- Closes the battery well in the flat underside of a floor robot. The owner opens it to change the pack.
- Datum: robot centre, x to the left, y to the rear, heights up from the underside.
- Recess in the ABS chassis: 2 mm deep, x ±69.25, y −90.25 to −12.75. Its front corners are cut away by circles of radius 46.75 about (±95, −88), where side brushes turn.
- The well's mouth is about 75 × 68 mm, centred at y −47.7. A 200 g pack rests on the cover.
- Chassis bosses for 2.2 mm screws at (±35, −85), at the top of 9 mm pockets 4.6 mm deep.
- Two pockets 11 mm wide at x ±55 run 3.75 mm past the recess's rear edge, from 2 to 5 mm up.
- The robot, 30 N with some margin, may come to rest on a door sill across the cover.
- Nothing may stand below the underside. A rating label of 70 × 32 mm goes on it.
- 60,000 a year.

The cover must lie flush, open easily and carry the robot on a sill. I mould it in ABS, 2 mm thick, with 0.25 mm of play all round.

- **Strength:** 30 N in the middle of the 68 mm well gives 30 × 68/4 = 510 N mm. Across 75 mm of the 1.8 mm label area that is about 13 MPa, well within ABS.
- **Rear edge:** two tongues 10 mm wide and 1.5 mm thick reach 2.5 mm past the edge, over the chassis floor with 0.3 mm of play. The cover tilts in, so only the front needs screws.
- **Screws:** two bosses fill the chassis pockets to 4.6 mm. Their 5.4 mm counterbores are 2.8 mm deep, which sinks the heads about 1 mm.
- **Marks:** a recess of 72 × 34 × 0.2 mm keeps the label's edges from being rubbed off. Two arrows of the same depth point out the screws.

The model, in FreeCAD:

```python
"""Battery cover. Heights count from the ground under the robot, so the underside is at z = 10."""

import math

import FreeCAD as App
import Part
from FreeCAD import Vector

WALL = 2
SIDES = (1, -1)  # left, right
FLOOR = 10
BRUSH_AT = (95, -88)
DISH_R = 42
COVER_HALF, COVER_Y, COVER_SCREW, COVER_TONGUE_X = 69, (-90, -13), (35, -85), 55


def both(points):
    return [(side * x, y) for side in SIDES for x, y in points]


def block(x0, x1, y0, y1, start, end, r=0):
    """Box between two heights, with its upright edges rounded by r."""
    box = Part.makeBox(x1 - x0, y1 - y0, end - start, Vector(x0, y0, start))
    if r:
        box = box.makeFillet(r, [e for e in box.Edges if e.BoundBox.ZLength > (end - start) / 2])
    return box


def discs(d, points, start, end):
    return [Part.makeCylinder(d / 2, end - start, Vector(x, y, start)) for x, y in points]


def posts(d, points, start, end, draft):
    """Round posts, narrowing by the draft as they go up."""
    top = d / 2 - (end - start) * math.tan(math.radians(draft))
    return [Part.makeCone(d / 2, top, end - start, Vector(x, y, start)) for x, y in points]


def poly(points, start, end):
    corners = [Vector(x, y, start) for x, y in points]
    return Part.Face(Part.makePolygon(corners + corners[:1])).extrude(Vector(0, 0, end - start))


cover = block(-COVER_HALF, COVER_HALF, COVER_Y[0], COVER_Y[1], FLOOR, FLOOR + WALL, 2)
cover = cover.cut(discs(2 * (DISH_R + 5), both([BRUSH_AT]), FLOOR - 1, FLOOR + WALL + 1))

pads = posts(8.4, both([COVER_SCREW]), FLOOR + 1, FLOOR + 4.6, 2)
# tongues that hook over the floor
for x in (COVER_TONGUE_X, -COVER_TONGUE_X):
    pads.append(block(x - 5, x + 5, COVER_Y[1] - 5, COVER_Y[1], FLOOR + 1, FLOOR + WALL + 0.3))
    pads.append(block(x - 5, x + 5, COVER_Y[1] - 5, COVER_Y[1] + 2.5, FLOOR + WALL + 0.3, FLOOR + 3.8))
cover = cover.fuse(pads).removeSplitter()

pockets = discs(5.4, both([COVER_SCREW]), FLOOR, FLOOR + 2.8)
pockets += discs(2.5, both([COVER_SCREW]), FLOOR, FLOOR + 5)
# recess for the rating label, and arrows at the screws
pockets.append(block(-36, 36, -63, -29, FLOOR, FLOOR + 0.2, 2))
for side, (x, y) in zip((-1, 1), both([(COVER_SCREW[0] - 8, COVER_SCREW[1])])):
    pockets.append(poly([(x + side * 5, y - 3.5), (x - side * 2, y), (x + side * 5, y + 3.5)], FLOOR, FLOOR + 0.2))

result = cover.cut(pockets).removeSplitter()
Part.show(result)
```
